Two identical pieces, 400 a year in all, must together hang a log grapple from its rotator shaft and turn it. Heights are from the grapple's flat seat. The shaft has a hexagon waist, 50 mm across flats, from 0 to 28 mm; below it is a 63 mm head, and above it the shaft is 63 mm round. Neither end lets a closed ring pass. Two opposite oil outlets at 45 mm take fittings 26 mm thick, and the rotator's housing begins at 76 mm. The seat has six M16 bolts on a 140 mm circle, entering from below. The load is 43 kN with 1,850 Nm, often off-centre. There is no forging press.

Since no ring passes the shaft's ends, the flange is split into two halves that close round the waist. The hexagon transmits the torque, and the load rests on the head: 43 kN on the 660 mm² left inside the chamfers is about 65 MPa, and no thread on the shaft carries it.

Each half has a 28 mm thick foot with three M16 threads in lobes, and a hub 70 mm high that also grips the round shaft against tilting. Four M12 screws draw the pair together. Each half carries two clear holes on one side and two threads on the other, so both come from one pattern. They stop 1 mm apart, which leaves the clamping force on the shaft.

A 28 mm window clears each oil fitting, and a thick boss round it carries the clamp's pull past the opening. The shape suits sand casting; 42CrMo4, quenched and tempered, gives the strength. Seat, split and grip are then milled.

The part in CadQuery (millimetres):

```python
"""Flange. One of two like halves, which four screws draw on to the shaft. Six M16 on a 140 mm circle tie both to the grapple's seat."""

import math
import cadquery as cq

FLANGE_CIRCLE = 140
FLANGE_BOLTS = 6
FLANGE_BOLT = 16


def polar(radius, angle):
    return radius * math.cos(math.radians(angle)), radius * math.sin(math.radians(angle))


TIE_CLEAR = 13
FLANGE_T = 28
FLANGE_LOBE_R = 16
FLANGE_HUB_D = 92
FLANGE_HUB_H = 70
OUTLET_Z = 45
FLANGE_SPLIT, CLAMP_X, CLAMP_SCREW, CLAMP_EAR = 1, 41, 12, (53, 27)
FLANGE_BOSS = (28, 60, 20)            # round each outlet's window, where the clamp's pull passes over it: half width, reach, corner
CLAMP_SCREWS = [(20, 40, 60), (56, 25, 45)]    # height, seat from the split, length
FOOT_D = 63
HEX_AF = 50
HEX_FILLET = 1.5
STOCK, DRAFT = 3, 1.5                 # on the castings


def belt(circles, z):
    """A wire wrapped anticlockwise round circles (x, y, radius) at height z; a negative radius is a hollow."""
    normals = []
    for (x0, y0, r0), (x1, y1, r1) in zip(circles, circles[1:] + circles[:1]):
        normals.append(math.atan2(y1 - y0, x1 - x0) - math.acos((r0 - r1) / math.hypot(x1 - x0, y1 - y0)))
    profile = cq.Workplane("XY", origin=(0, 0, z))
    for k, (x, y, r) in enumerate(circles):
        wrap = (normals[k] - normals[k - 1]) % math.tau - (math.tau if r < 0 else 0)
        start, middle, end = [
            (x + r * math.cos(normals[k - 1] + wrap * f), y + r * math.sin(normals[k - 1] + wrap * f))
            for f in (0, 0.5, 1)
        ]
        profile = profile.lineTo(*start) if k else profile.moveTo(*start)
        profile = profile.threePointArc(middle, end)
    return profile.close().val()


FLANGE_ANGLES = [(k + 0.5) * 360 / FLANGE_BOLTS for k in range(FLANGE_BOLTS)]
FLANGE_HOLES = [polar(FLANGE_CIRCLE / 2, a) for a in FLANGE_ANGLES]


def lobed(inset, z):
    """Round lobes on the bolt circle, with a hollow between each two."""
    half = 180 / FLANGE_BOLTS
    circles = []
    for a in FLANGE_ANGLES:
        circles.append((*polar(FLANGE_CIRCLE / 2, a), FLANGE_LOBE_R - inset))
        circles.append((*polar(80, a + half), -21 - inset))
    return belt(circles, z)


def drafted_block(half_width, reach, corner):
    """A block with round corners, from the flange to the hub's top, 1 mm narrower all round at the top."""
    start, end = FLANGE_T - 1, FLANGE_HUB_H + STOCK
    lower = cq.Sketch().rect(2 * half_width, 2 * reach).vertices().fillet(corner)
    upper = cq.Sketch().rect(2 * (half_width - 1), 2 * (reach - 1)).vertices().fillet(corner)
    return (
        cq.Workplane("XY", origin=(0, 0, start))
        .placeSketch(lower, upper.moved(cq.Location((0, 0, end - start))))
        .loft(ruled=True)
    )


FLANGE_WINDOW, HEX_RELIEF, HEX_CHAMFER, CLAMP_SPOT = 28, (27.5, 6), HEX_FILLET + 0.1, 20

# lobed plate, hub, clamp ears and outlet bosses
hub, top = FLANGE_HUB_D / 2, FLANGE_HUB_H + STOCK
shrink = (FLANGE_T + STOCK) * math.tan(math.radians(DRAFT))
plate = cq.Workplane(obj=cq.Solid.makeLoft([lobed(0, -STOCK), lobed(shrink, FLANGE_T)], True))
hub_profile = (
    cq.Sketch()
    .polygon([
        (0, FLANGE_T - 1), (hub + 7, FLANGE_T - 1), (hub + 7, FLANGE_T),
        (hub + 1, FLANGE_T), (hub, top), (0, top), (0, FLANGE_T - 1),
    ])
    .vertices(cq.selectors.NearestToPointSelector((hub + 1, FLANGE_T, 0)))
    .fillet(4)
)
flange = (
    plate
    .union(cq.Workplane("XZ").placeSketch(hub_profile).revolve(360, (0, 0), (0, 1)))
    .union(drafted_block(CLAMP_EAR[0] + 1, CLAMP_EAR[1] + 1, 4))
    .union(drafted_block(*FLANGE_BOSS))
)

# machined ends and split face
flange = flange.intersect(
    cq.Workplane("XY")
    .box(2 * FLANGE_CIRCLE, FLANGE_CIRCLE, FLANGE_HUB_H, centered=(True, False, False))
    .translate((0, FLANGE_SPLIT / 2, 0))
)

# hexagon, chamfered at both ends
hex_d = HEX_AF / math.cos(math.radians(30))
hex_mouth_d = (HEX_AF + 2 * HEX_CHAMFER) / math.cos(math.radians(30))
hexagon = (
    cq.Workplane("XY")
    .polygon(6, hex_mouth_d)
    .workplane(offset=HEX_CHAMFER)
    .polygon(6, hex_d)
    .workplane(offset=FLANGE_T - 2 * HEX_CHAMFER)
    .polygon(6, hex_d)
    .workplane(offset=HEX_CHAMFER)
    .polygon(6, hex_mouth_d)
    .loft(ruled=True)
)
flange = flange.cut(hexagon)

# room for the foot, and the outlet's window
flange = flange.cut(cq.Workplane("XY", origin=(0, 0, FLANGE_T)).circle(FOOT_D / 2).extrude(FLANGE_HUB_H))
flange = flange.cut(cq.Workplane("XZ").center(0, OUTLET_Z).circle(FLANGE_WINDOW / 2).extrude(-FLANGE_CIRCLE))

# clamp screws: clearance and spot face on one side, tapped hole on the other
tap_drill_r = 10.2 / 2
for z, seat, _ in CLAMP_SCREWS:
    clearance = cq.Workplane("XZ", origin=(CLAMP_X, 0, z)).circle(TIE_CLEAR / 2).extrude(-(seat + 1))
    spot = cq.Workplane("XZ", origin=(CLAMP_X, seat, z)).circle(CLAMP_SPOT / 2).extrude(-FLANGE_CIRCLE)
    thread = (
        cq.Workplane("XY", origin=(-CLAMP_X, FLANGE_SPLIT / 2, z))
        .polyline([
            (0, 0), (CLAMP_SCREW / 2, 0), (CLAMP_SCREW / 2, 31),
            (tap_drill_r, 31), (tap_drill_r, 35), (0, 35 + 0.6 * tap_drill_r),
        ])
        .close()
        .revolve(360, (0, 0), (0, 1))
    )
    flange = flange.cut(spot).cut(clearance).cut(thread)

# flange threads and the reliefs in the hexagon's corners
flange = flange.cut(
    cq.Workplane("XY")
    .pushPoints([(x, y) for x, y in FLANGE_HOLES if y > 0])
    .circle(FLANGE_BOLT / 2)
    .extrude(FLANGE_T + 4)
)
flange = flange.cut(
    cq.Workplane("XY")
    .pushPoints([polar(HEX_RELIEF[0], a) for a in (60, 120)])
    .circle(HEX_RELIEF[1] / 2)
    .extrude(FLANGE_T + 1)
)

result = flange
```
